Design the body that carries a car differential's gears. Heights run along the axle from the gear centre.

- Bearings 32008 (40 x 68 x 19): back faces at ±49; 30 mm d8 shafts inside. Two-claw pullers, 15 mm claws.
- Ring gear: face at -31, bore 116 H7, ten M10 x 1.25 bolts from below on a 140 mm circle.
- Side gears: 66 mm across, 57 mm washers backing at ±30, 35 mm hubs ending inside ±44.
- Pinions: 51 mm across, 30 mm washers on a 42 mm spherical radius; 16 mm cross pin, drilled to suit, which must not turn or slide.
- Speedometer ring: bore 80, seat at +33, 1.2 mm lip at +45.75, two 15 mm keys from +42 up, square to the cross pin.

Peak torque is 2,000 N m: 20 kN at each cross pin end, 17 kN per bearing. Splashing oil, -30 to 130 C. We make 60,000 a year, with no tools that open inside a part and no metal inserts set in moulds by hand.

Gears must enter a body that also carries 2,000 N m, so I make it one ductile iron sand casting with two opposite windows, 70 x 44 mm. Side gears pass flat; pinions go in tilted, because a window tall enough to pass them upright would cut the upper gear seat.

Bosses give each cross bore about 15 mm of bearing length: 20,000 / (16 x 15) = 83 MPa. A 5 mm hole crosses one bore for a spring pin and ends on a step, with a punch hole beyond.

The 13 mm flange is tapped, so no nuts are needed beside the body. A 116 mm n7 pilot centres the gear.

The side gear seats are cast proud of the cavity and faced 2 mm deeper, each running out up a low 35 degree rim, so a hooked bar through the hub can face them without meeting the wall. The floor beside the lower seat is cast 12 mm thick to feed the hub's root without chills.

Journals are ground to 40 mm p6, and their shoulders have 17 mm reliefs for the puller. The 80 mm collar has a 1.5 mm groove and two cast notches for the speedometer ring.

The model, in build123d:

```python
"""Case."""

from math import cos, radians, sin, sqrt, tan
from build123d import *

STOCK, STOCK_DRAFT = 2, 1.5
DRAFT, POCKET_DRAFT, FLANK = 3, 10, 35
CAST_FILLET, POCKET_FILLET, BLEND = 3, 2, 8
TURNED_FILLET, CHAMFER, EDGE_BREAK = 0.8, 0.8, 0.5
END_Z, JOURNAL_D, JOURNAL_L, SHOULDER_D = 68, 40, 19, 53
SHOULDER_Z = END_Z - JOURNAL_L
JOURNAL_PRESS = 0.034  # the middle of ISO 286 p6, for a turning load on a hollow hub
BORE_D, LEAD_L, LEAD_ANGLE = 30, 1.5, 30  # for axle shafts d8, which run free with the bearings pressed on
RELIEF_W, RELIEF_Y, RELIEF_ANGLE = 17, 22.5, 45  # for the claws of a bearing puller
COLLAR_D, TROUGH_D, DECK_Z, STEP_Z = 80, 69.5, 44, 33
GROOVE_Z, GROOVE_W = 45, 1.5
GROOVE_D = 78
NOTCH_W, NOTCH_Y, NOTCH_Z = 16.5, 32.5, 39.5
NOTCH_INNER_R, NOTCH_OUTER_R = 1.5, 3.5
BAND_D, LEDGE_Z = 90, 28
FLANGE_D, FLANGE_Z, FLANGE_T = 163, -18, 13
GEAR_FACE_Z, PARTING_Z = FLANGE_Z - FLANGE_T, FLANGE_Z + STOCK
BOLTS, BOLT_CIRCLE, FIRST_BOLT = 10, 140, 18
BOLT_D = 10
SINK_D, SINK_ANGLE = 12, 60
ENTRY_D, BACK_CHAMFER = 11, 3.5  # the bolts' lead-in and the rim's chamfer on the gear face
PILOT_D, PILOT_Z = 116, -40  # the pilot centres a ring gear bored H7
PILOT_PRESS = 0.04  # the middle of ISO 286 n7; the gear goes on warm
DOME_R, FOOT_D, FOOT_Z, FOOT_FILLET = 55, 115, -8, 1.6
BOWL_D, KEEL_D = 92, 76  # the bowl feeds the lower hub's root as it freezes
WINDOW_W, WINDOW_TOP, SILL_Z, WINDOW_R, WINDOW_EDGE_R = 70, 27.5, -16.5, 16, 2.5
FACET_Y, FACET_Z, FACET_H, FACET_DRAFT = 39, -10.5, 31, 5  # flats on the windows' edges, where core and mould meet
BOSS_X, BOSS_TOP, BOSS_FILLET = 40, 22.5, 5
BOSS_ROWS = [(FLANGE_Z, 21, 27.5), (-10, 20.5, 26.5), (-2, 20, 25.5),  # height, half depth, half width
             (6, 19.5, 23), (14, 17.5, 16.5), (BOSS_TOP, 15, 9.5)]
SCALLOP_D, SCALLOP_X = 22, 58
PAD_L, PAD_W, PAD_X, PAD_Z = 28, 20, 56.5, 21
LOCK_D, LOCK_X = 5, 50.5  # H12, for a spring pin ISO 8752 5 x 36
LOCK_L, LOCK_ENTRY_D, PUNCH_D, DRILL_POINT = 37, 5.6, 4.2, 118  # the pin stops on a step, and is punched out from below
CAVITY_R, WAIST_Z, CROWN_Z = 44, -6, 31  # the wall over this room feeds the upper hub's root as it freezes
FLOOR_D, FLOOR_Z = 86, -32
SEAT_D, SEAT_Z, COUNTERBORE_D, COUNTERBORE_Z = 58, 30, 35, 44
SEAT_BOSS_D, SEAT_RIM, SEAT_RIM_ANGLE = 61, 1.3, 35  # each seat runs out in a low rim round its washer
PINION_SEAT_R = 42
CHEEK_X, CHEEK_R = 39, 150  # the dished walls round the pinion seats, which lead the pinions on at 20 degrees
CROSS_BORE_D = 16  # H7
STANDING = (Align.CENTER, Align.CENTER, Align.MIN)
BOTH_ENDS = (Rot(0, 0, 0), Rot(180, 0, 0))


def slope(angle):
    return tan(radians(angle))


def corners(sketch, *points):
    """The corners of a sketch that lie at these points."""
    return [sketch.vertices().sort_by_distance((*point, 0))[0] for point in points]


def body():
    """Collar, dome, foot and bowl, still solid."""
    top, collar_r = SHOULDER_Z + STOCK, COLLAR_D / 2 + STOCK
    neck_r = collar_r + (top - STEP_Z) * slope(STOCK_DRAFT)
    neck = (neck_r, sqrt(DOME_R**2 - neck_r**2))
    waist = (DOME_R * cos(radians(DRAFT)), DOME_R * sin(radians(DRAFT)))
    foot = (waist[0] + (waist[1] - FOOT_Z) * slope(DRAFT), FOOT_Z)
    toe = (foot[0] + (FOOT_Z - FLANGE_Z + STOCK) * slope(FLANK), FLANGE_Z - STOCK)
    trough, brim = (TROUGH_D / 2, DECK_Z), (TROUGH_D / 2 + (top - DECK_Z) * slope(POCKET_DRAFT), top)
    bowl, keel = (BOWL_D / 2, PILOT_Z), (KEEL_D / 2, -DECK_Z)
    with BuildPart() as part:
        with BuildSketch(Plane.YZ) as profile:
            with BuildLine():
                Polyline(neck, (collar_r, top), brim, trough, (0, DECK_Z), (0, -DECK_Z), keel, bowl,
                         (PILOT_D / 2 + STOCK, PILOT_Z), toe, foot, waist)
                RadiusArc(neck, waist, DOME_R)
            make_face()
            fillet(corners(profile, trough, neck), CAST_FILLET)
            fillet(corners(profile, foot, bowl, keel), BLEND)
        revolve(axis=Axis.Z)
    return part.part


def boss():
    """The swelling round a cross bore, which narrows to a rib for the lock pin."""
    with BuildPart() as part:
        for z, half_depth, half_width in BOSS_ROWS:
            with BuildSketch(Plane((BOSS_X, 0, z))):
                Ellipse(half_depth, half_width, rotation=180)
        loft()
    return part.part


def scallop():
    """The hollow in the dome over a boss."""
    with BuildPart() as part:
        with Locations((SCALLOP_X, 0, BOSS_TOP)):
            Cone(SCALLOP_D / 2, SCALLOP_D / 2 + (STEP_Z - BOSS_TOP) * slope(DRAFT), STEP_Z - BOSS_TOP, align=STANDING)
        fillet(part.edges().sort_by(Axis.Z)[0], POCKET_FILLET)
    return part.part


def notch():
    """A cast keyway in the collar."""
    with BuildPart() as part:
        with Locations((0, NOTCH_Y + NOTCH_W / 2, NOTCH_Z)):
            Box(NOTCH_W, NOTCH_W, END_Z - NOTCH_Z, align=STANDING)
        draft(part.faces().filter_by(Axis.Z, reverse=True), Plane.XY.offset(NOTCH_Z), -POCKET_DRAFT)
        fillet(part.edges(), POCKET_FILLET)
    return part.part


def shoulder():
    """A bearing's shoulder, with two reliefs."""
    radius = SHOULDER_D / 2 + (SHOULDER_Z - DECK_Z) * slope(POCKET_DRAFT)
    depth = radius - RELIEF_Y
    mouth = RELIEF_W / 2 + depth / slope(RELIEF_ANGLE)
    with BuildPart() as part:
        with BuildSketch(Plane.XY.offset(DECK_Z)) as outline:
            Circle(radius)
            with PolarLocations(RELIEF_Y + depth / 2, 2, 90):
                Trapezoid(2 * mouth, depth, RELIEF_ANGLE, rotation=90, mode=Mode.SUBTRACT)
            fillet(outline.vertices().filter_by_position(Axis.X, -mouth, mouth), CAST_FILLET)
        extrude(amount=SHOULDER_Z + STOCK + POCKET_FILLET - DECK_Z)
        draft(part.faces().filter_by(Axis.Z, reverse=True), Plane.XY.offset(DECK_Z), POCKET_DRAFT)
        with BuildSketch(Plane.YZ), Locations((JOURNAL_D / 2 + STOCK - EDGE_BREAK, SHOULDER_Z + STOCK)):
            RectangleRounded(JOURNAL_L, JOURNAL_L, POCKET_FILLET, align=Align.MIN)
        revolve(axis=Axis.Z, mode=Mode.SUBTRACT)
    return part.part


def cavity():
    """The cored room. It narrows both ways from its waist, so that the core leaves its box along Z."""
    seat_r, seat_z = SEAT_BOSS_D / 2 - STOCK * slope(FLANK), SEAT_Z - STOCK
    root_r = SEAT_BOSS_D / 2 - (FLOOR_Z + SEAT_Z) * slope(FLANK)
    crown, root, floor, waist = (SEAT_BOSS_D / 2, CROWN_Z), (root_r, FLOOR_Z), (FLOOR_D / 2, FLOOR_Z), (CAVITY_R, WAIST_Z)
    with BuildPart() as part:
        with BuildSketch(Plane.YZ) as profile:
            with BuildLine():
                wall = Polyline(crown, (seat_r, seat_z), (0, seat_z), (0, -seat_z), (seat_r, -seat_z), root, floor, waist)
                TangentArc(waist, crown, tangent=wall % 1)
            make_face()
            fillet(corners(profile, crown, root), POCKET_FILLET)
            fillet(corners(profile, floor), BLEND)
        revolve(axis=Axis.Z)
        with BuildSketch():
            Rectangle(DOME_R, DOME_R, align=Align.MIN)
            with Locations((CHEEK_X - CHEEK_R, 0)):
                Circle(CHEEK_R, mode=Mode.SUBTRACT)
            mirror(about=Plane.YZ)
        revolve(axis=Axis.X, mode=Mode.SUBTRACT)
        fillet(part.edges(Select.NEW), POCKET_FILLET)
    return part.part


def window():
    """A window's outline, its sides drafted for the core box."""
    height = WINDOW_TOP - SILL_Z
    with BuildSketch(Plane.XZ) as outline:
        with Locations((0, SILL_Z + height / 2)):
            Trapezoid(WINDOW_W + height * slope(STOCK_DRAFT), height, 90 - STOCK_DRAFT)
        fillet(outline.vertices(), WINDOW_R)
    return outline.sketch


def casting():
    """The case with its machining stock."""
    with BuildPart() as part:
        add(body())
        # Cross pin bosses
        with PolarLocations(0, 2):
            add(boss())
        fillet(part.edges(Select.NEW).filter_by(GeomType.BSPLINE), BOSS_FILLET)
        with PolarLocations(0, 2):
            add(scallop(), mode=Mode.SUBTRACT)
        # Keyways and bearing shoulders
        with PolarLocations(0, 2):
            add(notch(), mode=Mode.SUBTRACT)
        rims = part.edges(Select.NEW).filter_by_position(Axis.Z, STEP_Z, SHOULDER_Z)
        inner = rims.filter_by_position(Axis.Y, -TROUGH_D / 2, TROUGH_D / 2)
        fillet(inner, NOTCH_INNER_R)
        fillet(rims - inner, NOTCH_OUTER_R)
        with Locations(*BOTH_ENDS):
            add(shoulder())
        fillet([edge for edge in part.edges(Select.LAST) if abs(edge.center().Z) < DECK_Z + 1], CAST_FILLET)
        # Room and windows
        add(cavity(), mode=Mode.SUBTRACT)
        extrude(window(), amount=FLANGE_D / 2, both=True, mode=Mode.SUBTRACT)
        fillet(part.edges(Select.NEW), WINDOW_EDGE_R)
        with BuildSketch(Plane.YZ):
            with Locations((FACET_Y, FACET_Z)):
                RectangleRounded(FACET_H, FACET_H, BLEND, rotation=FACET_DRAFT, align=Align.MIN)
            mirror(about=Plane.YZ)
        extrude(amount=DOME_R, both=True, mode=Mode.SUBTRACT)
        # Flange and hubs
        rim_r, back = FLANGE_D / 2 + STOCK, GEAR_FACE_Z - STOCK
        with BuildSketch(Plane.YZ):
            Polygon((PILOT_D / 2, back), (rim_r, back), (rim_r + (PARTING_Z - back) * slope(STOCK_DRAFT), PARTING_Z),
                    (FOOT_D / 2 + STOCK, PARTING_Z), align=None)
        revolve(axis=Axis.Z)
        roots = part.edges(Select.NEW).filter_by(GeomType.CIRCLE)
        fillet([edge for edge in roots if edge.radius > PILOT_D / 2 + STOCK], POCKET_FILLET)
        hub_r, hub_l = JOURNAL_D / 2 + STOCK, END_Z + STOCK - DECK_Z
        with Locations(*BOTH_ENDS), Locations((0, 0, DECK_Z)):
            Cone(hub_r, hub_r - hub_l * slope(STOCK_DRAFT), hub_l, align=STANDING)
    return part.part


def turned_outline():
    """All that lathe and grinder leave standing."""
    journal_r, lead = (JOURNAL_D + JOURNAL_PRESS) / 2, LEAD_L * slope(LEAD_ANGLE)
    bore_r, recess_r, pilot_r = BORE_D / 2, COUNTERBORE_D / 2, (PILOT_D + PILOT_PRESS) / 2
    seat = [(SEAT_D / 2 + SEAT_RIM, SEAT_Z - SEAT_RIM * slope(SEAT_RIM_ANGLE)), (SEAT_D / 2, SEAT_Z)]
    upper_hub = [*seat, (recess_r + CHAMFER, SEAT_Z), (recess_r, SEAT_Z + CHAMFER),
                 (recess_r, COUNTERBORE_Z), (bore_r, COUNTERBORE_Z), (bore_r, END_Z - LEAD_L), (bore_r + lead, END_Z),
                 (journal_r - lead, END_Z), (journal_r, END_Z - LEAD_L), (journal_r, SHOULDER_Z)]
    lower_hub = [(r, -z) for r, z in reversed(upper_hub)]
    lip, step = (COLLAR_D / 2, SHOULDER_Z), (COLLAR_D / 2, STEP_Z)
    band = [(BAND_D / 2, STEP_Z), (BAND_D / 2, LEDGE_Z)]
    foot = [(FOOT_D / 2, LEDGE_Z), (FOOT_D / 2, FLANGE_Z)]
    rim = [(FLANGE_D / 2, FLANGE_Z), (FLANGE_D / 2, GEAR_FACE_Z)]
    pilot = [(pilot_r, GEAR_FACE_Z), (pilot_r, PILOT_Z + LEAD_L), (pilot_r - LEAD_L - PILOT_Z - SHOULDER_Z, -SHOULDER_Z)]
    with BuildPart() as part:
        with BuildSketch(Plane.YZ) as profile:
            Polygon(*upper_hub, lip, step, *band, *foot, *rim, *pilot, *lower_hub, align=None)
            fillet(corners(profile, upper_hub[-1], step, band[1], pilot[0], lower_hub[0]), TURNED_FILLET)
            fillet(corners(profile, foot[1]), FOOT_FILLET)
            chamfer(corners(profile, rim[0]), CHAMFER)
            chamfer(corners(profile, rim[1]), BACK_CHAMFER)
            chamfer(corners(profile, lip), EDGE_BREAK)
            with Locations((GROOVE_D / 2, GROOVE_Z)):
                Rectangle(COLLAR_D - GROOVE_D, GROOVE_W, align=Align.MIN, mode=Mode.SUBTRACT)
        revolve(axis=Axis.Z)
    return part.part


with BuildPart() as case:
    add(casting())
    add(turned_outline(), mode=Mode.INTERSECT)
    # Spherical pinion seats and cross bores
    with BuildSketch():
        Circle(PINION_SEAT_R)
        Rectangle(FOOT_D, SEAT_Z - STOCK, align=(Align.CENTER, Align.MIN), mode=Mode.INTERSECT)
    revolve(axis=Axis.X, mode=Mode.SUBTRACT)
    with Locations(Location((FOOT_D / 2 + CHAMFER, 0, 0), (0, 90, 0))):
        CounterSinkHole(CROSS_BORE_D / 2, CROSS_BORE_D / 2 + 2 * CHAMFER, counter_sink_angle=90)
    # Lock pin pad and hole
    with BuildSketch(Plane((PAD_X, 0, PAD_Z))):
        SlotOverall(PAD_L, PAD_W, rotation=90)
    extrude(amount=STEP_Z - PAD_Z, mode=Mode.SUBTRACT)
    with Locations((LOCK_X, 0, PAD_Z - LOCK_L)):
        CounterSinkHole(PUNCH_D / 2, LOCK_D / 2, counter_sink_angle=DRILL_POINT)
    with Locations((LOCK_X, 0, PAD_Z)):
        CounterSinkHole(PUNCH_D / 2, LOCK_ENTRY_D / 2, LOCK_D, counter_sink_angle=90)
    # Tapped holes for the ring gear bolts
    with Locations((0, 0, FLANGE_Z)), PolarLocations(BOLT_CIRCLE / 2, BOLTS, FIRST_BOLT):
        CounterSinkHole(BOLT_D / 2, SINK_D / 2, counter_sink_angle=SINK_ANGLE)
    chamfer(case.edges(Select.LAST).group_by(Axis.Z)[0], (ENTRY_D - BOLT_D) / 2)

result = case.part
```
